I need the running surface between the bed and the folding leaf of a 3.2 m sheet metal brake. All sizes count from the hinge axis, angles from straight down, positive to the rear.

- The aluminium bed has a round socket of R21 from −57° to 74°, with free room in front of it to −62°. A slot 1.8 wide leads from its bottom to a 3.4 round port, centred 24.5 below the axis.
- The leaf's horn, R17.3 outside, turns inside the socket through 120°. At the end of its swing its tip, rounded 0.8, has drawn out to −42°.
- End caps stand 3244 apart. Their screws reach 16 into the port at each end.

The leaf pulls with about 20 kN over the full length. The brake works outdoors and may warm by 30 °C after assembly. Users oil the hinge lightly and will replace this part when it wears. We build 400 a year.

The part has one section over its whole length, must slide against aluminium and must be replaceable, so it is an extruded PVC profile.

- The shell runs from R21 to R17.5, which leaves the horn 0.2 of play. It covers −60° to 54°, so 18° of it still lie under the horn at the end of the swing. The 0.8 rounds on the liner's front edge and the horn's tip leave about 14° of that to carry. There 20 kN spreads over 4.2 × 3239 mm², about 1.5 MPa.
- A 1.4 rib passes the slot and ends in a 2.9 bulb in the port. The bulb cannot pull through the 1.8 slot, yet the liner slides out endwise.
- PVC outgrows the bed by 3239 × 47 × 10⁻⁶ × 30 = 4.6, so the length is 3239, 5 short of the space between the caps.
- The caps' screws need the port's ends. A 5.5 drill removes the bulb for 20 at each end and stays 0.75 clear of the shell.

The part in FreeCAD (millimetres):

```python
"""Hinge liner. x runs along it from its middle, y to the rear and z up; the hinge axis lies at y = 5.5, z = -4.5."""

import FreeCAD as App
import Part
from FreeCAD import Vector
from math import cos, radians, sin, sqrt, tan

overall_length = 3250
cap_t = 3
bed_length = overall_length - 2 * cap_t
hinge_y, hinge_z = 5.5, -4.5
socket_r = 21
liner_r = 17.5
liner_from, liner_to, liner_nose_r = -60, 54, 2
port_y, port_z, port_d, port_slot = hinge_y, -29, 3.4, 1.8  # for tapping screws 4.2
liner_rib_w, liner_bulb_d = port_slot - 0.4, port_d - 0.5
bulb_drill, bulb_set_back = 5.5, 20  # the bulb ends short of the caps' screws
liner_growth = 5  # between the caps, for 30 degrees of warming
liner_length = bed_length - liner_growth


def extrusion(*edges):
    """A bar of the liner's length, centred on x = 0, from the edges of its section."""
    face = Part.Face(Part.Wire(edges))
    return face.translated(Vector(-liner_length / 2, 0, 0)).extrude(Vector(liner_length, 0, 0))


def bore(d, depth):
    """A blind hole along z from the origin that ends in the drill's point."""
    tip = d / 2 / tan(radians(59))
    return Part.makeCylinder(d / 2, depth).fuse(Part.makeCone(d / 2, 0, tip, Vector(0, 0, depth)))


def polar(r, angle):
    """A point about the hinge, the angle counted from straight down toward the rear."""
    return Vector(0, hinge_y + r * sin(radians(angle)), hinge_z - r * cos(radians(angle)))


# curved shell
liner_mid = (liner_from + liner_to) / 2
outer_from, outer_to = polar(socket_r, liner_from), polar(socket_r, liner_to)
inner_from, inner_to = polar(liner_r, liner_from), polar(liner_r, liner_to)
liner = extrusion(
    Part.Arc(outer_from, polar(socket_r, liner_mid), outer_to).toShape(),
    Part.makeLine(outer_to, inner_to),
    Part.Arc(inner_to, polar(liner_r, liner_mid), inner_from).toShape(),
    Part.makeLine(inner_from, outer_from),
)
for corner, radius in ((outer_from, liner_nose_r), (outer_to, 0.5), (inner_to, 0.5), (inner_from, 0.8)):
    edges = [e for e in liner.Edges if e.CenterOfMass.distanceToPoint(corner) < 0.01]
    liner = liner.makeFillet(radius, edges)

# rib with the bulb at its foot
rib_top = polar(socket_r - 1, 0).z
rib_foot = port_z + sqrt((liner_bulb_d / 2) ** 2 - (liner_rib_w / 2) ** 2)
top_front = Vector(0, port_y - liner_rib_w / 2, rib_top)
top_rear = Vector(0, port_y + liner_rib_w / 2, rib_top)
foot_front = Vector(0, port_y - liner_rib_w / 2, rib_foot)
foot_rear = Vector(0, port_y + liner_rib_w / 2, rib_foot)
rib = extrusion(
    Part.makeLine(top_front, foot_front),
    Part.Arc(foot_front, Vector(0, port_y, port_z - liner_bulb_d / 2), foot_rear).toShape(),
    Part.makeLine(foot_rear, top_rear),
    Part.makeLine(top_rear, top_front),
)
liner = liner.fuse(rib).removeSplitter()

# the bulb is drilled away at both ends
left = bore(bulb_drill, bulb_set_back)
left.Placement = App.Placement(Vector(-liner_length / 2, port_y, port_z), App.Rotation(Vector(0, 1, 0), 90))
right = left.rotated(Vector(0, port_y, 0), Vector(0, 0, 1), 180)
liner = liner.cut(left).cut(right).removeSplitter()

result = liner
Part.show(result)
```
